A folded drone arm has to snap into a holder by hand and stay there until a strap is tied round it. The strap then takes the jolts of the road; the clip alone sees less than 10 N from the arm's weight.

The clip sits in a round seat, 69 mm across, cut in an aluminium plate 9.53 mm thick. The seat is open on its outer side, from 17 mm beyond its centre. The arm is a carbon tube of 50 mm diameter. It passes the plate at 16° from square, slanting up or down, and its axis lies 2.5 mm inward of the seat's centre. The tube must not be scratched. Expect rain, sun and -20 to 50 °C. Four an aircraft, 600 a year.

The tube must be gripped softly and let go by hand, so the clip is a rubber ring with a mouth. EPDM stands sun, rain and frost. A flat ring can be die-cut from 10 mm sheet, which needs only a cheap rule die, and it is glued into the seat.

The slant sets the bore. Seen square to the plate, the tube is 50 / cos 16° = 52 mm high, and it climbs another 2.9 mm through the ring's thickness. A bore of 55 mm lets it lie without twisting the ring. The tube's inner side then rests against the bottom of the bore.

The mouth is 49.5 mm wide, so the slanting tube has to squeeze the lips apart on its way in and out. Beyond the mouth the lips flare outward to lead it in. A wall of 7 mm fills the space between bore and seat.

The part in CadQuery (millimetres):

```python
"""Stowage clip."""

import cadquery as cq

CLIP_R, CLIP_WALL, CLIP_T, CLIP_MOUTH, CLIP_JAW = 27.5, 7, 10, 49.5, 17  # the slanting tube squeezes through the mouth

lip = [(0, CLIP_MOUTH / 2), (CLIP_JAW, CLIP_MOUTH / 2), (CLIP_JAW + 20, CLIP_MOUTH / 2 + 14)]
mouth = cq.Workplane("XY").polyline([(x, -y) for x, y in lip] + lip[::-1]).close().extrude(CLIP_T)

clip = cq.Workplane("XY").circle(CLIP_R + CLIP_WALL).circle(CLIP_R).extrude(CLIP_T).cut(mouth)

result = clip
```
